This housing carries a crawler's overhung sprocket shaft outside the hull. Datum: the hull wall's inner face, outwards positive. 60 a year.

- Wall and doubler are 10 mm thick, with an 80.3 mm hole. A gasket, 0.44 mm when squeezed, seals the joint.
- Inside, a gearbox stands against the wall. Its 80 mm bore centres the housing, and it has four M10 threads on a 110 mm circle. The screws' heads are 16 mm wide.
- Two taper roller bearings 32008 (outer ring 68 mm), back to back, with the backs of their outer rings at 11 and 42 mm.
- A 50 x 72 x 8 mm shaft seal runs on a land that ends at 74 mm.
- The turning hub has a 94 mm recess from 69 to 79 mm, which may overlap the housing.
- Worst load: 13.4 kN across the shaft at 101 mm.
- Mud and wound-up grass.

Two bearing seats, a seal seat and a centring spigot must share one axis, so I turn the housing from C45 bar. For 60 a year a casting pattern isn't worth it.

An 80 mm spigot passes the hull and enters the gearbox by 8 mm, which centres shaft to gearbox whatever the hull's hole does. The flange is 132 mm wide and 11.6 mm thick. Between the bearings a land with a bore of about 60 mm gives each outer ring a 4 mm shoulder.

The body is 90 mm thick. Outside the flange the load bends it with 13.4 kN x 79 mm = 1,060 N m, or 18 MPa, so the size comes from its neighbours: it leaves 9 mm round the seal, 2 mm to the screw heads and 2 mm inside the hub's recess. It ends at 73 mm, 4 mm inside that recess, so grass can't reach the seal directly. Zinc plating is masked on the fits.

The part in CadQuery (millimetres):

```python
"""Axle housing."""

import cadquery as cq

CLEAR = {3: 3.4, 4: 4.5, 5: 5.5, 6: 6.6, 8: 9, 10: 11, 12: 14, 16: 17, 20: 21}  # clearance holes
LEAD_IN = 0.8
PRESS_CUP = 0.05
HULL_T = 4
DOUBLER_T = 6
TAPER = (40, 68, 19, 14.5)  # ISO 355 bearing 32008: bore, outside, width, cup width
CUP_BACKS, SEAL = (11, 42), (50, 72, 8)  # DIN 3760 seal 50 x 72 x 8
SPIGOT, SPIGOT_LONG, HOUSING_FLANGE, HOUSING_FLANGE_T, HOUSING_D, HOUSING_END, HOUSING_PCD = 80, 8, 132, 12, 90, 73, 110
FLANGE_GAP = 0.44
FLANGE_TOP = HULL_T + DOUBLER_T + HOUSING_FLANGE_T

cup, flange = (TAPER[1] - PRESS_CUP) / 2, HULL_T + DOUBLER_T + FLANGE_GAP
seal_seat = HOUSING_END - SEAL[2] - 1

# Half section (radius, z), chamfers included
section = [
    # spigot
    (cup, -SPIGOT_LONG + LEAD_IN),
    (cup + LEAD_IN, -SPIGOT_LONG),
    (SPIGOT / 2 - 1, -SPIGOT_LONG),
    (SPIGOT / 2, -SPIGOT_LONG + 1),
    (SPIGOT / 2, flange),
    # flange
    (HOUSING_FLANGE / 2 - LEAD_IN, flange),
    (HOUSING_FLANGE / 2, flange + LEAD_IN),
    (HOUSING_FLANGE / 2, FLANGE_TOP - LEAD_IN),
    (HOUSING_FLANGE / 2 - LEAD_IN, FLANGE_TOP),
    (HOUSING_D / 2, FLANGE_TOP),
    # outer end and seal seat
    (HOUSING_D / 2, HOUSING_END - 1),
    (HOUSING_D / 2 - 1, HOUSING_END),
    (SEAL[1] / 2 + LEAD_IN, HOUSING_END),
    (SEAL[1] / 2, HOUSING_END - LEAD_IN),
    (SEAL[1] / 2, seal_seat),
    # bearing cup seats and the shoulder between them
    (cup + LEAD_IN, seal_seat),
    (cup, seal_seat - LEAD_IN),
    (cup, CUP_BACKS[1]),
    (cup - 4, CUP_BACKS[1]),
    (cup - 4, CUP_BACKS[0]),
    (cup, CUP_BACKS[0]),
]

housing = cq.Workplane("XZ").polyline(section).close().revolve(360, (0, 0, 0), (0, 1, 0))

# Flange bolt holes
housing = (
    housing.copyWorkplane(cq.Workplane("XY", origin=(0, 0, FLANGE_TOP)))
    .polarArray(HOUSING_PCD / 2, 45, 360, 4)
    .hole(CLEAR[10])
)

result = housing
```
